This is the moving rear part of a drone's left tailplane, which droops 24 degrees outward and floods at sea landings. Measure outward along the panel from the surface's inner end. The hinge line sweeps back 35.6 degrees; three fixed lugs, 5 mm wide and 4 mm in radius, stand on it at 38, 121 and 204 mm, and a 3 mm pin enters from the tip. Each lug has a plastic bush on its outer side, and the surface has one facing it; both are 4.5 mm in diameter and 5 mm long, with a 0.75 mm flange. The fixed panel's rear face lies 4.8 mm ahead of the hinge and ends at 221 mm; beyond that the tip is free. The tailplane is 17 mm thick at the hinge at 0, and 10 mm at 224. A 3 mm horn plate at 21 mm drives it through ±20 degrees; its foot lies 7 to 26 mm behind the hinge, and is let in from below to 1 mm above the panel's middle plane. Air loads reach 0.4 N m at the hinge; 50 a year.

A light, hollow, tapering shape with hinge pockets would need a costly mould, so it is sintered in PA12. The skins are 2 to 2.4 mm thick, and the hollow is open at the inner end, where the powder comes out. The solid block round the horn's slot leaves only a gap behind it, 7 mm long and at most 3.6 mm high, so the powder outboard of it is blown out with air let in at the drain.

The nose is rounded to 4 mm about the hinge, which leaves 0.8 mm to the fixed panel. Behind it the faces are bevelled at 25 degrees, so they clear at 20 degrees of throw. Beyond the fixed panel, the surface takes in the whole tip; the area there ahead of the hinge offsets part of the air's moment.

Beside each lug is a seat for a bonded plastic bush. The pin's way is 3.3 mm between bushes, and an M4 grub screw cuts its own thread behind the pin. An 8 mm gap at the middle lug lets pliers walk the pin out.

A slot takes the horn plate. A 4 mm hole in the underside drains the hollow at its low, outer end.

The model, in build123d:

```python
"""Left elevator. X runs forward, Y outward along the panel, Z up from its middle plane; the surface's inner end, the brief's 0, lies at Y = 104."""

import math
from collections import namedtuple
from functools import cache
from build123d import *

LENGTH = 2500
Panel = namedtuple("Panel", "rows hinge inner outer horn lugs plug")
WING = Panel(((135, 1456, 1032, 51), (925, 1068, 888, 22)), ((1134, 135), (931, 925)), 593, 922, 680, (612, 760, 897), 912)
TAILPLANE = Panel(((60, 465, 165, 36), (337, 107, -9, 12), (352, 72, -19, 9), (364, 28, -26, 6), (372, -14, -31, 3)), ((200, 104), (33, 337)), 104, 328, 125, (142, 225, 308), 353)
SURFACE_SOLID = 30
TAIL_DRAIN_D = 4
ELEVATOR_DRAIN = -11
EDGE = 1.4
NOSE_R = 4
NOSE_BEVEL = 25
HINGE_GAP = 0.8
LUG_W, BUSH_D, BUSH_FLANGE = 5, 4.5, 0.75
PIN_BORE, GRUB_D, GRUB_L, PLIERS_GAP = 3.3, 4, 8, 8  # the pin's way between its bushes; the M4 grub screw forms its thread there
BUSH_L, BUSH_FLOAT, SURFACE_WALL = 5, 0.2, 1.6
KNUCKLE = LUG_W / 2 + 2 * BUSH_FLANGE + BUSH_FLOAT  # from a lug's middle to the seat of the moving surface's own bush
ARM_T = 3
HORN_FOOT = (-26, -7)
CUT, KEEP = Mode.SUBTRACT, Mode.INTERSECT


def polar(radius, degrees):
    return radius * math.cos(math.radians(degrees)), radius * math.sin(math.radians(degrees))


def slab(x0, x1, y0, y1, z0, z1):
    return Solid.make_box(x1 - x0, y1 - y0, z1 - z0, Plane(origin=(x0, y0, z0)))


def rod(diameter, start, end):
    way = Vector(end) - Vector(start)
    return Solid.make_cylinder(diameter / 2, way.length, Plane(origin=start, z_dir=way))


def foil(share, thickness):
    """Half the thickness of the symmetric NACA four-digit section at that share of the chord."""
    return 5 * thickness * (0.2969 * share ** 0.5 - 0.126 * share - 0.3516 * share ** 2 + 0.2843 * share ** 3 - 0.1036 * share ** 4) + EDGE / 2 * share


SHARES = [(k / 14) ** 2 for k in range(15)]  # close together at the nose


def section(y, lead, trail, thickness):
    upper = [Vector(lead + (trail - lead) * u, y, foil(u, thickness)) for u in SHARES]
    halves = [Edge.make_spline([Vector(p.X, y, s * p.Z) for p in upper], parameters=list(range(len(upper)))) for s in (1, -1)]
    return Face(Wire([*halves, Edge.make_line(halves[0] @ 1, halves[1] @ 1)]))


@cache
def blade(panel):
    return Solid.make_loft([section(*row).outer_wire() for row in panel.rows], ruled=True)


def sweep_of(panel):
    (x0, y0), (x1, y1) = panel.hinge
    return math.degrees(math.atan2(x0 - x1, y1 - y0))


def hinge_x(panel, y, ahead=0):
    angle = math.radians(sweep_of(panel))
    return panel.hinge[0][0] - (y - panel.hinge[0][1]) * math.tan(angle) + ahead / math.cos(angle)


def on_hinge(panel, y):
    """A place on the hinge line: Y runs out along it, X forward."""
    return Location((hinge_x(panel, y), y, 0), (0, 0, sweep_of(panel)))


def pin_ends(panel):
    return panel.inner + 5, panel.plug


def pin_length(panel):
    first, last = pin_ends(panel)
    return round((last - first) / math.cos(math.radians(sweep_of(panel))))


HINGE_FACE = NOSE_R + HINGE_GAP


def tail_drain(solid, ahead):
    """Through the underside at the low end of a drooped hollow, which floods at a sea landing."""
    y = TAILPLANE.outer - solid - TAIL_DRAIN_D
    x = hinge_x(TAILPLANE, y, ahead)
    return rod(TAIL_DRAIN_D, (x, y, 0), (x, y, -20))


def moving_surface(panel):
    """What lies behind the hinge: hollow, with a bevelled round nose and a bush beside each lug; on the tail it carries the tip as a horn balance."""
    place, (tx, tz) = on_hinge(panel, panel.horn), polar(NOSE_R, NOSE_BEVEL)
    back = tx - (30 - tz) * math.tan(math.radians(NOSE_BEVEL))
    with BuildPart() as surface:
        with BuildSketch(Plane(place * Rot(90, 0, 0))):
            with BuildLine():
                ThreePointArc((tx, -tz), (NOSE_R, 0), (tx, tz))
                Polyline((tx, tz), (back, 30), (-120, 30), (-120, -30), (back, -30), (tx, -tz))
            make_face()
        extrude(amount=420, both=True)
        if panel is not WING:
            add(slab(-100, 300, panel.outer, panel.outer + 80, -25, 25))
        add(slab(-100, LENGTH, panel.inner, panel.outer + 70 * (panel is not WING), -24, 24), mode=KEEP)
        add(blade(panel), mode=KEEP)
        with BuildPart(mode=CUT):  # open at the inner end, where the powder comes out
            loft([section(y, lead, trail + 18, t - 2 * SURFACE_WALL) for y, lead, trail, t in panel.rows[:2]], ruled=True)
            with BuildSketch():
                near, far = panel.inner - 1, panel.outer - SURFACE_SOLID
                Polygon(*[(hinge_x(panel, y, ahead), y) for y, ahead in ((near, -7), (near, -120), (far, -120), (far, -7))], align=None)
                with Locations(place):
                    Rectangle(-2 * HORN_FOOT[0] + 6, ARM_T + 8, mode=CUT)
            extrude(amount=30, both=True, mode=KEEP)
        with Locations([on_hinge(panel, y) for y in panel.lugs]):
            add([slab(-HINGE_FACE, 10, -LUG_W / 2 - 0.3, KNUCKLE, -20, 20), rod(BUSH_D + 0.2, (0, 0, 0), (0, KNUCKLE + BUSH_L, 0))], mode=CUT)
        with Locations(on_hinge(panel, panel.lugs[1])):
            add(slab(-HINGE_FACE, 10, -LUG_W / 2 - PLIERS_GAP, 0, -20, 20), mode=CUT)  # pliers walk the pin out here
        with Locations(on_hinge(panel, pin_ends(panel)[0])):
            head = pin_length(panel) + 0.5 + GRUB_L
            add([rod(PIN_BORE, (0, -0.5, 0), (0, head, 0)), rod(GRUB_D + 0.2, (0, head, 0), (0, head + 30, 0))], mode=CUT)
        with Locations(place):
            add(slab(HORN_FOOT[0] - 0.1, HORN_FOOT[1] + 0.1, -ARM_T / 2 - 0.1, ARM_T / 2 + 0.1, -20, 1.1), mode=CUT)
        if panel is TAILPLANE:
            add(tail_drain(SURFACE_SOLID, ELEVATOR_DRAIN), mode=CUT)
    return surface.part


@cache
def make_left_elevator():
    return moving_surface(TAILPLANE)


result = make_left_elevator()
```
